Behind a robot joint's motor, one part must hold the rotor's rear bearing, the brake and the electronics' carrier. Heights are from the housing's seat, towards the electronics. The housing has a 90 mm bore, four M3 threads at radius 41.5 (82°, 165°, 195°, 278°), and below the seat a 76 mm bore whose stator ends at -5.5, with windings 71.5 mm across up to -0.5. The 20 × 32 × 7 bearing starts at 1.2 and must slide under a spring 0.8 high. The brake, 64 mm across and 15 high, seats at 9 on three M2.5 screws at radius 29 (60°, 180°, 300°), and reacts 1.6 N m. The carrier seats at 33 on M3 screws at radius 40 (0°, 108°, 252°) and two 3 mm dowels, 5.5 mm beside the last two on the side of the larger angle, and sheds its heat this way. Cables pass at 27°, 16 mm wide, outside radius 33. 1,000 a year.

Bearing, brake and carrier should share one centre, so I turn the whole part from 6061 bar and mill away what isn't needed. Aluminium also carries the electronics' heat.

A thin collar, 75.97 mm across, centres the plate in the housing bore that holds the stator. It ends 0.2 mm from the stator, so it also keeps the stator in place.

The plate is 9 mm thick, which is the sum of a 0.9 mm lip, 0.3 mm of float, the 7 mm bearing and the 0.8 mm spring. The bearing's bore is 32.02 mm, so the outer ring slides.

Three legs, 17 × 7 mm and 24 mm high, are left standing and clear the brake by 4.5 mm. Together they pass heat at 0.024 / (167 × 0.000357) = 0.4 K per watt. A notch between two of them lets the cables by.

The model, in CadQuery:

```python
"""Large brake plate. Its legs carry the heat plate, and lead the board's heat down to the housing.
z = 0 is the joint's face and +z points to the electronics, so the housing's seat, the brief's zero, is at z = 76.5."""

import math
import cadquery as cq

BREAK = 0.3
SLIP, GLUE_GAP = 0.03, 0.02  # off a pilot's diameter, and onto a bonded seat
PITCH = {3: 0.5}
CLEAR = {3: 3.4}
PIN_D = 3
PIN_LENGTH = 6
WALL = 3
GEAR_AT = 4
SPRING_GAP = 0.8
FLOAT = 0.3
SLIDE = 0.02
PLATE_LIP, PLATE_ANGLES = 0.9, (82, 165, 195, 278)
BRAKE_ANGLES = (60, 180, 300)
LEG_WIDTH, LEG_THICK, LEG_THREAD, DOWEL_ASIDE = 17, 7, 11, 5.5
CABLE_NOTCH, NOTCH_CORNER = 16, 3.5
ENCODER_ROOM = 9

d = 96  # body
post_radius, post_angles, cable_angle = 40, (0, 108, 252), 27
spline_width, race_width, hat = 7.5, 15.5, 3
stator_d, stack, end_turns = 76, 24, 5
bearing_d, bearing_width, seal_width = 32, 7, 4
brake_d, brake_height = 64, 15

r = d / 2
bore_r = r - WALL
race_at = GEAR_AT + spline_width
gear_seat = race_at + race_width + hat
lip_r = bearing_d / 2 - 1.25
front_bearing = gear_seat + seal_width + 0.5
web_end = front_bearing + bearing_width
stack_at = web_end + 0.5 + end_turns
plate_at = stack_at + stack + end_turns + 0.5
plate_radius = bore_r - 3.5
notch_at = stator_d / 2 - 5
rear_bearing = plate_at + PLATE_LIP + FLOAT
brake_at = rear_bearing + bearing_width + SPRING_GAP
brake_radius = brake_d / 2 - 3
brake_top = brake_at + brake_height
heat_at = brake_top + ENCODER_ROOM
inner, outer = post_radius - LEG_THICK / 2, post_radius + LEG_THICK / 2


def ring(radius, angles):
    """Points on a circle about z."""
    return [(radius * math.cos(math.radians(a)), radius * math.sin(math.radians(a))) for a in angles]


def tap_drill(d):
    return d - PITCH[d]


def drill_depth(d, thread):
    return thread + 2 * PITCH[d]


def tapped(d, thread):
    """A blind tapped hole that goes down from z = 0."""
    core, depth = tap_drill(d) / 2, drill_depth(d, thread)
    tip = depth + core / math.tan(math.radians(70))
    return (
        cq.Workplane("XZ")
        .polyline([(0, 0), (d / 2, 0), (d / 2, -thread), (core, -thread), (core, -depth), (0, -tip)])
        .close()
        .revolve(360, (0, 0), (0, 1))
    )


def notch(start, angle, height):
    """The cables' way past a plate: a notch from that radius outward."""
    return (
        cq.Workplane("XY")
        .center(start + 20, 0)
        .rect(40, CABLE_NOTCH)
        .extrude(height)
        .edges("|Z")
        .fillet(NOTCH_CORNER)
        .rotate((0, 0, 0), (0, 0, 1), angle)
    )


def windows(angles, width, z, height):
    """What lies between legs that stand at these angles."""
    space = cq.Workplane("XY", origin=(0, 0, z)).circle(r).extrude(height)
    leg = cq.Workplane("XY", origin=(0, 0, z)).box(d, width, height, centered=(False, True, False))
    for a in angles:
        space = space.cut(leg.rotate((0, 0, 0), (0, 0, 1), a))
    return space


def brake_plate_profile():
    """Its collar centres it in the stator's seat, and keeps the stator there. The rear bearing slides in its bore."""
    pilot, rim, collar_at, seat = (stator_d - SLIP) / 2, bore_r - 0.5, plate_at - end_turns - 0.3, (bearing_d + SLIDE) / 2
    collar_r = stator_d / 2 - 1.75
    outside = [
        (pilot - BREAK, collar_at), (pilot, collar_at + BREAK),
        (pilot, plate_at),
        (rim - BREAK, plate_at), (rim, plate_at + BREAK),
        (rim, brake_at - BREAK), (rim - BREAK, brake_at),
        (outer, brake_at),
        (outer, heat_at - BREAK), (outer - BREAK, heat_at),
    ]
    inside = [
        (collar_r, collar_at), (collar_r, plate_at),
        (lip_r, plate_at), (lip_r, plate_at + PLATE_LIP),
        (seat, plate_at + PLATE_LIP),
        (seat, brake_at - BREAK), (seat + BREAK, brake_at),
        (inner, brake_at),
        (inner, heat_at - BREAK), (inner + BREAK, heat_at),
    ]
    return outside + inside[::-1]


def leg_dowels():
    """The two dowels that locate the heat plate."""
    aside = math.degrees(DOWEL_ASIDE / post_radius)
    return ring(post_radius, [a + aside for a in post_angles[1:3]])


thick = brake_at - plate_at
brake_face = cq.Workplane("XY", origin=(0, 0, brake_at))
heat_face = cq.Workplane("XY", origin=(0, 0, heat_at))

plate = (
    cq.Workplane("XZ")
    .polyline(brake_plate_profile())
    .close()
    .revolve(360, (0, 0), (0, 1))
    .cut(windows(post_angles, LEG_WIDTH, brake_at, heat_at - brake_at))
    .cut(notch(notch_at, cable_angle, brake_at))
)
plate = (
    plate.copyWorkplane(brake_face)
    .pushPoints(ring(plate_radius, PLATE_ANGLES))
    .hole(CLEAR[3], thick)
    .copyWorkplane(brake_face)
    .pushPoints(ring(brake_radius, BRAKE_ANGLES))
    .hole(2.5, thick)
)
for x, y in ring(post_radius, post_angles):
    plate = plate.cut(tapped(3, LEG_THREAD).translate((x, y, heat_at)))
plate = (
    plate.copyWorkplane(heat_face)
    .pushPoints(leg_dowels())
    .hole(PIN_D + GLUE_GAP, PIN_LENGTH / 2)
)

result = plate
```
